Housing of a small air cylinder, 20,000 a year. Depths run from the front face.

- Piston: 15.9 mm up to 23.2, chamfered 0.4, in a 16 H8 barrel. Its 12 mm rear boss stops at 23.7; its seal sweeps 10.2 to 22.4.
- Rod cover: 17.9 mm flange from 2.5, tapering from 3.3 at 30° to the axis into a 15.92 mm pilot that ends at 8.6.
- Snap ring: DIN 472, 18 x 1, front at 1.5.
- Air: two M5 fittings on one face, studs up to 4 mm.
- Machine: four M3 through screws with 6 mm washers, or M4 screws into either end, on a 28 mm circle; heads sunk.
- Sensors: 4 mm round, two on each other side.
- Loads: 10 bar; blows of 2.4 kN on the rear stop.
- Room: 32 x 32 x 30 mm.
- Taps need 1.5 pitches of free hole beyond the tip.

Six sensor grooves over the whole length suggest an extruded section, here 29 mm square in 6063-T6, sawn to 27 mm, machined and anodised. The barrel is blind, so the 3.3 mm rear wall takes air and blows without a joint. A 10.5 mm recess makes the piston land on a ring near the barrel's wall, about 26 mm² at 93 MPa, and a 1 mm radius eases the corner.

The ports are tapped 4.7 mm deep with a short-lead tap and drilled to 5.9 with a flat-bottomed drill, which keeps a 0.6 mm floor over the barrel; an ordinary 118° point, 1.3 mm long, would break into the barrel, at the rear port where the piston seal runs. From them, 1 mm holes enter at 9.5 and 23.5 mm, outside the seal's sweep. Ports and holes are made before boring, which then removes their burrs.

The corner holes are 3.4 mm: M3 clearance and M4 core in one. Counterbores 4.5 mm deep sink head and washer by 1 mm, with 6 mm of full thread below.

The part in CadQuery (millimetres):

```python
"""Body. Ports face +y."""

import math
import cadquery as cq

BORE = 16
STROKE = 10  # +1/0
TRAVEL = STROKE + 0.3  # from stop to stop as drawn, and 10.03 to 10.5 with the coats and the limits on its five lengths
TAN30 = math.tan(math.radians(30))
WIDTH = 29
LENGTH = 17 + STROKE
CORNER_CIRCLE = 38.5  # the four long edges are cut back to this
EDGE_R = 0.4
SLOT_FACES = (0, 180, 270)  # both sides and the underside; the port face is plain
SLOT_PITCH = 6.2  # two grooves a face
SLOT_BED = 4.3  # takes a 4 mm round cylinder sensor
SLOT_DEPTH = 4.5
SLOT_MOUTH = 3.4
SLOT_LIP = 0.8
SLOT_RAMP = 0.5
SLOT_R = 0.3
BOTTOMING_LEAD = 1.5  # pitches of unfinished thread that the tap leaves
MOUNT_CIRCLE = 28
MOUNT_HOLE = 3.4  # ISO 273 medium for an ISO 4762 M3 screw on an ISO 7092 washer, and the core of the end threads
MOUNT_THREAD, MOUNT_PITCH = 4, 0.7  # M4; the counterbore's floor round it seats the M3 screw's washer
MOUNT_THREAD_DEPTH = 10.5  # full thread, from the end face
MOUNT_TAP_DEPTH = MOUNT_THREAD_DEPTH + BOTTOMING_LEAD * MOUNT_PITCH
COUNTERBORE = 6.5
COUNTERBORE_DEPTH = 4.5
COUNTERBORE_CHAMFER = 0.15
FRONT_PORT_AT = 8
REAR_PORT_AT = LENGTH - 5
PORTS_AT = (FRONT_PORT_AT, REAR_PORT_AT)
PORT_THREAD, PORT_PITCH = 5, 0.8
PORT_THREAD_DEPTH = 3.9  # full thread: a standard M5 push-in fitting, with its chamfered 4 mm stud, runs in free until it seats on the face
PORT_LEAD = 1  # pitches of unfinished thread: the ports take a short-lead tap
PORT_TAP_DEPTH = PORT_THREAD_DEPTH + PORT_LEAD * PORT_PITCH
PORT_DRILL = PORT_THREAD - PORT_PITCH
PORT_DEPTH = PORT_TAP_DEPTH + 1.5 * PORT_PITCH
PORT_MOUTH = 5.3
AIR_HOLE = 1
AIR_HOLE_OFFSET = 1.5  # behind its port's centre
AIR_HOLES_AT = tuple(at + AIR_HOLE_OFFSET for at in PORTS_AT)  # beyond the piston seal's travel
SEAT = 18
SEAT_CHAMFER = 0.3
SEAT_DEPTH = 3.6  # ends in a 30 degree cone that stops the cover and leads the seals in
CONE_LENGTH = (SEAT - BORE) / 2 / TAN30
RING_AT = 1.5
RING_GROOVE = 19
RING_GROOVE_WIDTH = 1.1
COVER_END_AT = 8.6
PISTON_AT = COVER_END_AT + TRAVEL
FRONT_BOSS, REAR_BOSS = 0.8, 0.5
LAND = 0.8
PISTON_GROOVE_WIDTH = 1.9
PISTON_LENGTH = FRONT_BOSS + 2 * LAND + PISTON_GROOVE_WIDTH + REAR_BOSS
FLOOR_AT = PISTON_AT + PISTON_LENGTH
FLOOR_R = 1
RECESS, RECESS_DEPTH = 10.5, 0.2  # in the floor: the piston lands round it, near the barrel's wall, and air gets behind the piston
AIR_HOLE_DEPTH = (WIDTH - RECESS) / 2 + 0.3  # from the port face; the rear hole runs on along the floor, as a channel into the recess
MOUNT_HOLES = [
    (MOUNT_CIRCLE / 2 * math.cos(math.radians(a)), MOUNT_CIRCLE / 2 * math.sin(math.radians(a)))
    for a in (45, 135, 225, 315)
]


def body_outline():
    """The outside of the extruded section."""
    face, bed, mouth = WIDTH / 2, SLOT_BED / 2, SLOT_MOUTH / 2
    centre, lip = face - SLOT_DEPTH + bed, face - SLOT_LIP
    slot = (
        cq.Workplane("XY")
        .moveTo(centre, bed)
        .lineTo(lip - SLOT_RAMP, bed)
        .lineTo(lip, mouth)
        .lineTo(face + 1, mouth)
        .lineTo(face + 1, -mouth)
        .lineTo(lip, -mouth)
        .lineTo(lip - SLOT_RAMP, -bed)
        .lineTo(centre, -bed)
        .threePointArc((centre - bed, 0), (centre, bed))
        .close()
        .extrude(-LENGTH)
    )
    outline = (
        cq.Workplane("XY")
        .rect(WIDTH, WIDTH)
        .extrude(-LENGTH)
        .intersect(cq.Workplane("XY").circle(CORNER_CIRCLE / 2).extrude(-LENGTH))
        .edges("|Z")
        .fillet(EDGE_R)
    )
    for a in SLOT_FACES:
        for side in (-1, 1):
            outline = outline.cut(slot.translate((0, side * SLOT_PITCH / 2, 0)).rotate((0, 0, 0), (0, 0, 1), a))

    def at_slot_mouth(edge):
        x, y = abs(edge.Center().x), abs(edge.Center().y)
        return max(x, y) > centre + 0.1 and min(x, y) < SLOT_PITCH

    return outline.edges("|Z").filter(at_slot_mouth).fillet(SLOT_R)


# mouth, cover seat, cone, blind barrel and ring groove
bore = (
    cq.Workplane("XZ")
    .moveTo(0, 0)
    .lineTo(SEAT / 2 + SEAT_CHAMFER, 0)
    .lineTo(SEAT / 2, -SEAT_CHAMFER)
    .lineTo(SEAT / 2, -SEAT_DEPTH)
    .lineTo(BORE / 2, -SEAT_DEPTH - CONE_LENGTH)
    .lineTo(BORE / 2, -FLOOR_AT + FLOOR_R)
    .tangentArcPoint((-FLOOR_R, -FLOOR_R))
    .lineTo(0, -FLOOR_AT)
    .close()
    .revolve(360, (0, 0, 0), (0, 1, 0))
)
ring_groove = cq.Workplane("XY", origin=(0, 0, -RING_AT)).circle(RING_GROOVE / 2).extrude(-RING_GROOVE_WIDTH)
recess = cq.Workplane("XY", origin=(0, 0, -FLOOR_AT)).circle(RECESS / 2).extrude(-RECESS_DEPTH)

body = body_outline().cut(bore).cut(ring_groove).cut(recess)

for end in (cq.Workplane("XY"), cq.Workplane(cq.Plane((0, 0, -LENGTH), (1, 0, 0), (0, 0, -1)))):
    body = (
        body.copyWorkplane(end)
        .pushPoints(MOUNT_HOLES)
        .hole(MOUNT_HOLE, LENGTH)
        .pushPoints(MOUNT_HOLES)
        .cboreHole(MOUNT_THREAD, COUNTERBORE, COUNTERBORE_DEPTH, MOUNT_TAP_DEPTH)
        .pushPoints(MOUNT_HOLES)
        .cskHole(COUNTERBORE, COUNTERBORE + 2 * COUNTERBORE_CHAMFER, 90, COUNTERBORE_DEPTH)
    )

port_face = cq.Workplane(cq.Plane((0, WIDTH / 2, 0), (1, 0, 0), (0, 1, 0)))
body = (
    body.copyWorkplane(port_face)
    .pushPoints([(0, at) for at in PORTS_AT])
    .cskHole(PORT_THREAD, PORT_MOUTH, 90, PORT_TAP_DEPTH)
    .pushPoints([(0, at) for at in PORTS_AT])
    .hole(PORT_DRILL, PORT_DEPTH)
    .pushPoints([(0, at) for at in AIR_HOLES_AT])
    .hole(AIR_HOLE, AIR_HOLE_DEPTH)
)

result = body
```
